A springy 2.3 mm wire band round a glass jar's neck is open at the back, where its two legs run out side by side, 29 mm apart between centres; this part must hold them together against about 40 N as fitted and up to 90 N in use. It goes on after the band, wherever the legs then stand, as the neck varies by 0.9 mm either way in diameter. When the lid is thrown right back, its two uprights, 11 to 13 mm either side of the middle, should come to rest on this part and not on the glass; it is washed and boiled with the jar, and 500,000 are used a year.

Since the legs never stand in quite the same place, I fit the part to them at assembly: a straight bar laid over both legs, with its ends wrapped half a turn round them. The wrap has an inside radius of only 1.15 mm, half the wire's own diameter, which calls for ductile wire. I use annealed 304 stainless, 2.3 mm thick, cut and started on a wire former.

After the wrap, 7 mm of tail runs back under each leg. That is spare length for the neck's variation, and it lies where the lid's uprights come down. The tails turn outward by 8° to meet them before the lid reaches the glass.

The bar pulls 2.3 mm above the legs' centres. At 90 N that bends it to 90 × 2.3 / 1.19 = 174 MPa, plus 22 MPa of direct tension. This is close to the yield of soft wire, so I want a pull test.

The model, in OpenSCAD:

```openscad
// Tie link.

$fn = 96;

WIRE = 2.3;
END_CHAMFER = 0.3;
HINGE_Y = 14.5;
LINK_TAIL = 7;  // the tails under the neck wire take up the neck's size; turned outward, they stop the open lid short of the glass
LINK_TWIST = 8;

eps = 0.01;
side = HINGE_Y + WIRE;

// A quarter bend in the YZ plane, from +y to +z.
module bend() {
    rotate([90, 0, 90])
        rotate_extrude(angle = 90)
            translate([WIRE, 0])
                circle(d = WIRE);
}

// A straight end of the wire, along +z, with its chamfer.
module tail() {
    rotate_extrude()
        polygon([
            [0, -eps],
            [WIRE / 2, -eps],
            [WIRE / 2, LINK_TAIL - END_CHAMFER],
            [WIRE / 2 - END_CHAMFER, LINK_TAIL],
            [0, LINK_TAIL]
        ]);
}

// One end of the link, wrapped round a leg of the neck wire.
module wrapped_end() {
    translate([0, HINGE_Y, 0])
        bend();

    translate([0, side, 0])
        rotate(-LINK_TWIST) {
            // a thin disc joins the two bends
            cylinder(d = WIRE, h = 2 * eps, center = true);

            translate([0, -WIRE, 0])
                rotate([-90, 0, 0])
                    bend();

            // the tail lies in a plane that is turned by the twist
            translate([0, -WIRE, -WIRE])
                rotate([90, 0, 0])
                    tail();
        }
}

// A bar of soft wire, whose ends are wrapped round the neck wire's legs on the jar.
module tie_link() {
    union() {
        translate([0, 0, WIRE])
            rotate([90, 0, 0])
                cylinder(d = WIRE, h = 2 * (HINGE_Y + eps), center = true);

        wrapped_end();
        mirror([0, 1, 0])
            wrapped_end();
    }
}

tie_link();
```
